Each finger of a prosthetic hand is a module that turns on this part, which also houses its screw drive. Datum: the knuckle pin; forwards is to the fingertip, up to the back of the hand.

- Pin: 4 mm, in two bushes 5.5 mm outside, 4 mm long.
- Finger: two 1 mm side plates, 10.2 mm apart inside, swinging 90° down. Both ends need a metal stop.
- Tip's strut: 1.5 mm thick, central, on a 2 mm pin 5 mm forwards, 4.5 mm up.
- Hand frame: flat, 1 mm up, ending 11.5 mm behind; M2.5 screws 15.5 and 28 mm behind.
- Drive axis: 7 mm down. Nut 8 mm across; 10 mm thrust bearing pressing forwards at 35.6 mm behind; 10 mm gearmotor from 46 mm behind, its flange held by two vertical 2 mm pins 45 mm behind, 4.3 mm either side. M3 key screw from above, 21.6 mm behind.
- Drive link: from the nut to a 3 mm pin in the side plates, 8 mm from the knuckle pin. Its eye there is 5.2 mm across and 9.6 mm wide, and swings from 45° forwards of straight down to 45° behind.
- Next finger: 21.4 mm away.
- Loads: 490 N on the bearing, 221 N push on the shut finger.
- 600 a year.

Pivot, bearing seat and motor must stay in line under 490 N, so I make them one piece, milled from 7075 with reamed holes.

The rear is a block 13 mm wide, which leaves 1.5 mm beside the motor and fits the finger pitch. A 10 mm bore from behind takes motor and bearing, and narrows to 8 mm for the nut. The ledge between them has 28 mm², so the bearing loads it with 17 MPa. The lower corners are chamfered.

The head is 10 mm wide and passes between the side plates, while the wider block behind catches them. Its nose stops the finger straight and its front face stops it shut, so a push on the fist bypasses the drive. Below the pivot the head is cut away for the drive link.

The head rises 9.5 mm above the pin. A 1.8 mm slot makes it a fork for the strut, with a cross hole for the strut's pin. The flat top is tapped for two M2.5 screws and the M3 key.

The part in CadQuery (millimetres):

```python
"""Knuckle. The origin lies on the knuckle pin, midway across; x points forwards, y up and z along the pin."""

import math
import cadquery as cq

PIN_D = 2
PLAY = 0.05
PRESS = 0.02
PIVOT_BUSH = (4, 5.5, 4)
FORK_W = 10
FORK_R = 9.5
SEAT_R = 4.4
SLOT_W = 1.8
STRUT_A = (5, 4.5)
DRIVE_Y = -7
BLOCK_X, BLOCK_Y, BLOCK_W, BLOCK_CHAMFER, BLOCK_SCREWS = (-53, -10.5), (-13.5, 1), 13, 3, (-15.5, -28)
NUT_D = 8
KEY_X = -21.6
LEDGE_X = -35.6
MOTOR_D = 10
MOTOR_X = -46
FLANGE_PIN = (MOTOR_X + PLAY + PIN_D / 2, 4.3)


def belt(workplane, *circles):
    """A wire like a belt laid anticlockwise round circles (x, y, r); a negative r is a hollow, 0 a corner."""
    runs = []
    for (x, y, r), (u, v, s) in zip(circles, circles[1:] + circles[:1]):
        a = math.atan2(v - y, u - x) - math.acos((r - s) / math.hypot(u - x, v - y))
        runs.append((a, (x + r * math.cos(a), y + r * math.sin(a)), (u + s * math.cos(a), v + s * math.sin(a))))
    wire = workplane.moveTo(*runs[-1][2])
    for k, (x, y, r) in enumerate(circles):
        a, (b, end, onward) = runs[k - 1][0], runs[k]
        if r:
            middle = a + ((b - a) % math.tau if r > 0 else -((a - b) % math.tau)) / 2
            wire = wire.threePointArc((x + r * math.cos(middle), y + r * math.sin(middle)), end)
        wire = wire.lineTo(*onward)
    return wire.close()


BLOCK_BORES = ((NUT_D, BLOCK_X[1] + 2.6), (MOTOR_D, LEDGE_X))  # diameter, where it ends
FORK_SLOT_X = -1
SCREW_DEPTH = 4.5

(x0, x1), (y0, y1) = BLOCK_X, BLOCK_Y

knuckle_outline = belt(
    cq.Workplane("XY", origin=(0, 0, -FORK_W / 2)),
    (x0, y1, 0),
    (x0, y0, 0),
    (x1, y0, 0),
    (x1 + 2.2, -4.9, -2.2),
    (-4.6, -4.9, -2.2),
    (0, 0, SEAT_R),
    (5.2, 3.6, 3.4),
    (0, 1.2, FORK_R - 1.2),
    (-10.4, y1 + 2.2, -2.2),
)

# The wide part: its nose stops the side plates when the finger is straight.
knuckle_shoulder = (
    cq.Workplane("XY", origin=(0, 0, -BLOCK_W / 2))
    .polyline([(x0, y1), (x0, y0), (x1, y0), (x1, -2.4), (-7, -0.2), (-7, y1)])
    .close()
    .extrude(BLOCK_W)
    .edges("|Z")
    .edges(cq.selectors.NearestToPointSelector((x1, -2.4, 0)))
    .fillet(2.2)
)

# The block for motor, thrust bearing and nut
knuckle = (
    knuckle_outline.extrude(FORK_W)
    .union(knuckle_shoulder)
    .edges("|X and <Y")
    .chamfer(BLOCK_CHAMFER)
)
for d, end in BLOCK_BORES:
    knuckle = knuckle.cut(cq.Workplane("YZ", origin=(end, DRIVE_Y, 0)).circle(d / 2).extrude(-50))
knuckle = knuckle.faces("<X").edges("%CIRCLE").chamfer(0.3)

pivot = cq.Workplane("XY", origin=(0, 0, -FORK_W)).circle(PIVOT_BUSH[1] / 2).extrude(2 * FORK_W)
fork_slot = (
    cq.Workplane("XY")
    .box(20 - FORK_SLOT_X, 140, SLOT_W, centered=(False, True, True))
    .translate((FORK_SLOT_X, 0, 0))
)
knuckle_pin = (
    cq.Workplane("XY", origin=(0, 0, -FORK_W / 2))
    .center(*STRUT_A)
    .circle((PIN_D - PRESS) / 2)
    .extrude(FORK_W)
)

# Holes from the top of the block
top = cq.Workplane("XZ", origin=(0, y1, 0))
flange_pins = (
    top.pushPoints([(FLANGE_PIN[0], s * FLANGE_PIN[1]) for s in (1, -1)])
    .circle((PIN_D - PRESS) / 2)
    .extrude(y1 - y0)
)
key_screw = top.pushPoints([(KEY_X, 0)]).circle(3 / 2).extrude(SCREW_DEPTH)
block_screws = top.pushPoints([(x, 0) for x in BLOCK_SCREWS]).circle(2.5 / 2).extrude(SCREW_DEPTH)

result = (
    knuckle.cut(pivot)
    .cut(flange_pins)
    .cut(fork_slot)
    .cut(key_screw)
    .cut(block_screws)
    .cut(knuckle_pin)
)
```
